A spring rod pulls on a robot's arm through an eye with a spherical bearing. The eye hangs on a pin across a fork, and one of these parts on each side keeps it in the middle. Datum: the fork's mid-plane, on the pin's axis.
- Pin: Ø60.
- Fork: inner faces at ±82 mm.
- Bearing: inner ring from −22 to +22 mm, with end faces Ø60 to Ø67.
- The eye round it reaches to ±25 mm, has an Ø82 opening, and tilts by a degree or two.
- The rod's pull goes through the pin; only small side forces arrive here.
- No lubrication, and no access after assembly.
- 1,600 a year, two per robot.

Only small side forces act, and nobody will grease the part, so it is acetal, turned from tube. It can't rust onto the pin or score it.

Between ring and fork there are 60 mm. The spacer is 59 mm long, so the whole stack has 2 mm of float and goes together without fitting work.

The outside is 70 mm. That reaches past the outer edge of the inner ring's end face and still leaves 6 mm all round inside the eye's opening, so the eye can tilt without touching. The bore is 60.3 mm, which slides over the pin by hand. All edges have 1 mm chamfers, so the pin finds its way through when it is pushed in blind.

The model, in CadQuery:

```python
"""Pin spacer, along the pin's axis. Its end at the bearing is on z = 0, which lies 22.5 mm from the fork's mid-plane when the float is shared evenly; +z points to the fork."""

import cadquery as cq

LEAD_IN = 1

EYE_BEARING = (60, 90, 44)
FORK_IN = (-108, -272)

SPACER_LENGTH = (FORK_IN[0] - FORK_IN[1] - EYE_BEARING[2]) / 2 - 1

result = (
    cq.Workplane("XY")
    .circle(70 / 2)
    .circle((EYE_BEARING[0] + 0.3) / 2)
    .extrude(SPACER_LENGTH)
    .faces("<Z or >Z")
    .edges()
    .chamfer(LEAD_IN)
)
```
